The lower link of a lifting arm is a pair of side bars, and this member ties them together where the lift cylinder pushes.
- It fits between two steel plates whose faces are 210 mm apart and is joined to both all round.
- Room along the link: 140 mm. Room in height: 108 mm, from the side bars' underside to the upper link's tube where that comes closest, at the end of the lift.
- Two 15.9 mm cheeks hang under it, 112 mm long at the top, their outer faces 80 mm apart. An 80 mm wide track plate lies on its face toward the cylinder.
- The cylinder pushes on the track with 44 kN along the link, up to 141 mm below the member's centre.
- The track must stay square to the link.
- One per machine, 80 a year; painted after fabrication.

The push sits well below the member, so it twists as well as bends. A closed section suits both. I use rectangular tube, 114.3 x 88.9 x 6.35 mm, sawn to 210 mm.

Twist: 44 kN x 141 mm = 6.2 kN m, half to each end. Over an enclosed 8,900 mm² that gives 27 MPa of shear. Bending, with the push taken at mid-span on simple supports, is 2.3 kN m / 74,000 mm³ = 31 MPa. Plain S235 is ample, and the low stress keeps the track square.

The 114.3 mm side lies along the link, where it resists the push and gives the cheeks 98 mm of flat to weld to. The ends of their 112 mm stand over its rounded corners, and I don't count on weld there.

Welding closes both ends. A 6 mm hole in the top lets the heated air out; without it the last weld would blow through.

The part in CadQuery (millimetres):

```python
"""Cross tube; the origin is at its centre, x runs along the link, y up and z from plate to plate."""

import cadquery as cq

T6 = 6.35
T10 = 9.53
BAR_IN = 114.5
CROSS_W = 114.3
CROSS_H = 88.9
CROSS_R = 8

half = BAR_IN - T10
bore = (
    cq.Workplane("XY")
    .box(CROSS_W - 2 * T6, CROSS_H - 2 * T6, 2 * half)
    .edges("|Z")
    .fillet(CROSS_R - T6)
)
vent = cq.Workplane("XZ", origin=(0, CROSS_H / 2, 0)).circle(6 / 2).extrude(T6)  # vent

result = (
    cq.Workplane("XY")
    .box(CROSS_W, CROSS_H, 2 * half)
    .edges("|Z")
    .fillet(CROSS_R)
    .cut(bore)
    .cut(vent)
)
```
